- Houses a sprung sliding latch that holds an electrical unit on busbar trunking, and rests on the casing's edge.
- Datum: x 0 at the guide's middle, y 0 at the unit's back (positive towards the trunking), z 0 at the trunking's centre line; mm.
- Casing edge at z 73, on a flange from y 0 to 12. The latch hooks 4 mm behind the flange, which lifts it by as much when the unit is pushed on.
- Latch: slider 26 wide, y 0.3 to 12.8, z 74.5 to 88.5; plate 26 x 4 behind it, running out past z 105.5; ramps 14.4 wide reaching y 28.8. It travels 8.5 outward and must stop there.
- Barbs on the plate, 28 over their tips and at z 91 to 94 with the latch home, must click over something and hold the latch when drawn, but not when the flange lifts it.
- Coil spring on y 8, outside 8, inside 6.8, 14.6 long above the slider.
- Two 4.2 mm screws at x ±22, z 80.
- Loads: 30 N of weight; 400 N pushing the latch towards +y.
- Needed: 20,000 a year.

The guide is a small box, open below, where the latch enters. It is injection moulded in flame-retardant PC-ABS, cored from below, with one slide for the mounting face.

Its side walls stop at z 73.3, which leaves 0.3 mm over the casing and lets them carry the weight. Two horns run on to y 34 with sloped ends, so they find the casing before the latch does.

The front wall's lower edge is at z 97, where it stops the slider after 8.5 mm. The back wall takes the 400 N push and is notched only for the ramps.

A channel gives the barbs free run except at a ridge from z 98.2 to 99.4, which holds them once they have clicked over. A spigot under the roof centres the spring. Ears 3 mm thick spread the two screws clear of the box.

CAD program (CadQuery, mm):

```python
"""Latch guide."""

from math import radians, tan
import cadquery as cq

WALL, RIB, PLAY, DRAFT = 3, 2.4, 0.3, 0.6
SLOPE = tan(radians(DRAFT))
FAR = 250
SIDES = (1, -1)
TRUNK_HALF = 73
FLANGE = 12
CATCH = 4
REST, HOOK_Y, HOOK_Z = TRUNK_HALF + PLAY, FLANGE + 0.8, TRUNK_HALF - CATCH
LATCH_RAMP = [(HOOK_Y, HOOK_Z), (HOOK_Y + 1, HOOK_Z), (HOOK_Y + 16, HOOK_Z + 9)]
FIX_X, FIX_Z, FIX_HOLE, EAR = 22, 80, 4.6, 7  # the two screws and their ears
LATCH_HALF = 13
LATCH_T = 4
LATCH_LIFT = 8.5
GUIDE_HALF, GUIDE_BACK, GUIDE_TOP = 16.5, 20, 105.5
SLIDER_TOP = 88.5
LATCH_SPRING_Y = 8
RAMP_PITCH = 6
HORN_Y = 34
BARB = 1
RIDGE_Z = (98.2, 99.4)  # the barbs click over it; the flange doesn't lift them so far


def rect(x0, x1, y0, y1, r=0):
    x0, x1 = sorted((x0, x1))
    wire = cq.Wire.makePolygon([cq.Vector(x0, y0), cq.Vector(x1, y0), cq.Vector(x1, y1), cq.Vector(x0, y1)], close=True)
    return wire.fillet2D(r, wire.Vertices()) if r else wire


def centred(x, y, half_x, half_y, r=0):
    return rect(x - half_x, x + half_x, y - half_y, y + half_y, r)


def grown(wire, amount):
    return wire.offset2D(amount, "arc")[0] if amount else wire


def drafted(wire, z0, z1, grow=0):
    """Extrudes the outline from z0 to z1, narrowing by the draft."""
    sections = [grown(wire, grow - abs(z - z0) * SLOPE).moved(cq.Location(cq.Vector(0, 0, z))) for z in (z0, z1)]
    return cq.Workplane(obj=cq.Solid.makeLoft(sections, True))


def sole(back):
    """All that lies under a wall which rests on the trunking, with a lead-in at its back end."""
    points = [(-PLAY, 0), (-PLAY, REST), (back - 12, REST), (back, REST + 6), (FAR, REST + 6), (FAR, 0)]
    return cq.Workplane("YZ").polyline(points).close().extrude(FAR, both=True)


def barb_track(z0, z1):
    outline = centred(0, HOOK_Y + LATCH_T / 2, LATCH_HALF + BARB + 0.5, LATCH_T / 2 + PLAY)
    return drafted(outline, z0, z1, grow=abs(z1 - z0) * SLOPE)


def guide_room():
    """Room for the latch: the front wall's lower edge stops it, and the back wall is notched for its ramps."""
    inside, notch = LATCH_HALF + 2 * PLAY, RAMP_PITCH + RIB
    return (
        drafted(rect(-inside, inside, RIB, HOOK_Y + LATCH_T + 0.5), REST, GUIDE_TOP - RIB)
        .union(drafted(rect(-inside, inside, -5, 5), REST, SLIDER_TOP + LATCH_LIFT))
        .union(drafted(rect(-notch, notch, 5, FAR), REST, LATCH_RAMP[-1][1] + LATCH_LIFT + 2))
        .union(barb_track(REST, RIDGE_Z[0]))
    )


roof = GUIDE_TOP - RIB
guide = drafted(rect(-GUIDE_HALF, GUIDE_HALF, -5, GUIDE_BACK, 1.5), REST, GUIDE_TOP)
guide = guide.union(drafted(rect(-FIX_X - EAR, FIX_X + EAR, -5, WALL), REST, FIX_Z + EAR))  # ears
for s in SIDES:  # horns lead this end onto the trunking
    guide = guide.union(drafted(rect(s * LATCH_HALF, s * (GUIDE_HALF - 0.5), GUIDE_BACK - 2, HORN_Y), REST, REST + 10))

front = cq.Workplane("XY").box(2 * FAR, FAR, FAR, centered=(True, False, False)).translate((0, -FAR, 0))
spring_post = cq.Solid.makeCone(
    4.2 / 2, 4.2 / 2 - 4 * SLOPE, 4, pnt=cq.Vector(0, LATCH_SPRING_Y, roof), dir=cq.Vector(0, 0, -1)
)
screw_holes = (
    cq.Workplane("XZ")
    .pushPoints([(s * FIX_X, FIX_Z) for s in SIDES])
    .circle(FIX_HOLE / 2)
    .extrude(5, both=True)
)

result = (
    guide.cut(sole(HORN_Y))
    .cut(front)
    .cut(guide_room())
    .cut(barb_track(GUIDE_TOP, RIDGE_Z[1]))
    .union(cq.Workplane(obj=spring_post))
    .cut(screw_holes)
)
```
